A scrubbing robot draws its dirty water into a tank under up to 15 kPa of suction. Design the tank's lid, which lifts right off for rinsing. The tub is 249.5 x 173 mm outside, with 2.5 mm walls and one corner of radius 60; its rim is the datum. A seal of 2 mm closed-cell foam, glued under the lid, lies on it. A keeper above stops the lid's top at 4.2 mm. Two crossed webs inside the tub end level with the rim, crossing 95 mm from the front and 86 from the inner side. Water spurts from a 24 mm pipe, 116 from the front and 37 from the inner side, its mouth 11.5 below the rim. The air outlet's float cage begins 21 mm behind that pipe's centre and reaches to 1.5 below the rim; spray must not reach it. Full level is 29.5 below the rim. The tub's walls bow inward unless held at the top. 1,500 a year.

Suction presses the lid down with 0.042 m² × 15 kPa = 630 N. Held only at its edges, a 2.5 mm plate of 245 x 168 mm would see 0.47 × 0.015 × (168 / 2.5)² = 32 MPa, too much for ABS that is loaded for hours. So two low ribs under the plate, 1.5 mm deep, come down on the tub's webs. That halves the span and brings the stress to about 0.75 × 0.015 × (84 / 2.5)² = 13 MPa, over the long web. It doesn't fix the seal's squeeze: the plate's edges rest on foam alone, with 3/8 × 0.015 × 84 / 2.5 = 0.19 MPa, and under suction squeeze it from 2 mm to less than 1.5.

Over the webs, the plate's top then lies 4 mm above the rim. Free foam would lift it to 4.5, so the keeper holds the seal closed even without suction. Foam that stays flatter than 4.2 - 2.5 = 1.7 mm is no longer pressed by the keeper, and must be renewed.

A lip 2.2 mm thick and 6 mm deep runs all round, 0.3 mm inside the walls, and holds their rims as they draw in. Its taper helps the lid find its place.

Round the rear half of the inlet hangs a curved baffle. It reaches down to the full level, so spray falls back before the float cage, which it clears by about 1.3 mm. The lid is injection moulded in ABS with a straight pull.

The model, in build123d:

```python
"""Recovery lid. It lifts right off, so that the tub can be poured out over its round corner and scrubbed. The keeper and the suction press it on its seal.
It is drawn in its place in the robot: +x is forward, the tub's front is at x = 55, its inner side at y = -2. The tub's rim, the datum, is at z = 277.5;
TUB_RIM, 279, is the underside of the lid's plate. Plate and lip are drawn on +y, then mirrored."""

from build123d import *

DRAFT = 0.6  # on moulded walls
RIB_COVE = 0.8
THIN = 2.5
GRILLE_Y = 39
TUB_X, TUB_Y, TUB_RIM, TUB_CORNER = (-194.5, 55), (2, 175), 279, 60
GRAB_X = 30
SEAL_GAP = 1.5
TUB_WEBS = (-40, -88)
LID_LIP = (THIN + 0.3, 2.2, 6)  # all round inside the recovery tub's rim: inset, thickness, depth
PORTS = (-61, -97)
PORT_Y = -GRILLE_Y
BAFFLE_Z = 248


def outline(*corners):
    """A polygon; a corner (u, v, r) is rounded."""
    with BuildSketch() as sketch:
        Polygon(*[c[:2] for c in corners], align=None)
        for u, v, r in (c for c in corners if len(c) > 2 and c[2]):
            fillet(sketch.vertices().sort_by_distance((u, v, 0))[0], r)
    return sketch.face()


def rect(u0, u1, v0, v1, r=0):
    with BuildSketch() as sketch, Locations(((u0 + u1) / 2, (v0 + v1) / 2)):
        RectangleRounded(abs(u1 - u0), abs(v1 - v0), r) if r else Rectangle(abs(u1 - u0), abs(v1 - v0))
    return sketch.face()


def disc(u, v, d):
    return Pos(u, v) * Face(Wire.make_circle(d / 2))


def prism(sketch, axis, start, end, draft=0):
    """The sketch extruded along an axis from start to end; with draft it narrows toward the end."""
    plane, way = {"x": (Plane.YZ, 1), "y": (Plane.XZ, -1), "z": (Plane.XY, 1)}[axis]
    with BuildPart() as part:
        extrude(sketch if sketch.normal_at().Z > 0 else -sketch, abs(end - start), taper=draft)
    solid = part.solid() if (end - start) * way > 0 else part.solid().mirror(Plane.XY)
    return plane.offset(way * start).location * solid


def pad(sketches, axis, start, end, draft=0, mode=Mode.ADD):
    add([prism(s, axis, start, end, draft) for s in (sketches if isinstance(sketches, list) else [sketches])], mode=mode)


def sharp_edges(part, inside=True):
    """The edges at which two faces meet in a sharp inside, or outside, corner."""
    normals = {}
    for face in part.faces():
        for edge in face.edges():
            normals.setdefault(edge, []).append(face.normal_at(edge @ 0.5))
    return ShapeList(edge for edge, (a, *b) in normals.items() if b and a.get_angle(b[0]) > 30 and (a.cross(b[0]).dot(edge % 0.5) < 0) == inside)


def sided(part, side):
    with BuildPart() as other:
        add(part)
        if side < 0:
            mirror(about=Plane.XZ, mode=Mode.REPLACE)
    return other.part


def tub_plan(inset=0):
    (x0, x1), (y0, y1) = TUB_X, TUB_Y
    return outline((x0 + inset, y0 + inset, max(7 - inset, 2)), (x1 - inset, y0 + inset, max(8 - inset, 2)), (x1 - inset, y1 - inset, max(8 - inset, 2)), (x0 + inset, y1 - inset, TUB_CORNER - inset))


def tub_webs(half):
    """They carry floor and lid against 15 kPa of suction, and calm the water."""
    x, y = TUB_WEBS
    return [rect(x - half, x + half, y - 72, y + 72), rect(x - 100, GRAB_X - 1, y - half, y + half)]


x, y, (inset, t, depth) = PORTS[0], PORT_Y, LID_LIP
lip = prism(tub_plan(inset), "z", TUB_RIM, TUB_RIM - depth, 3) - prism(tub_plan(inset + t), "z", TUB_RIM, TUB_RIM - depth, -1)  # the walls' rims bear on it
with BuildPart() as part:
    add(sided(prism(tub_plan(), "z", TUB_RIM, TUB_RIM + THIN) + lip, -1))
    pad(tub_webs(0.9), "z", TUB_RIM, TUB_RIM - SEAL_GAP)
    baffle = prism(disc(x, y, 39.4), "z", TUB_RIM, BAFFLE_Z, DRAFT) - prism(disc(x, y, 35), "z", TUB_RIM, BAFFLE_Z, -DRAFT)
    add(baffle & prism(rect(x - 30, x + 6, y - 30, y + 30), "z", TUB_RIM, BAFFLE_Z, DRAFT))  # it keeps the spray from the float
    fillet(sharp_edges(part), RIB_COVE)

result = part.part
```
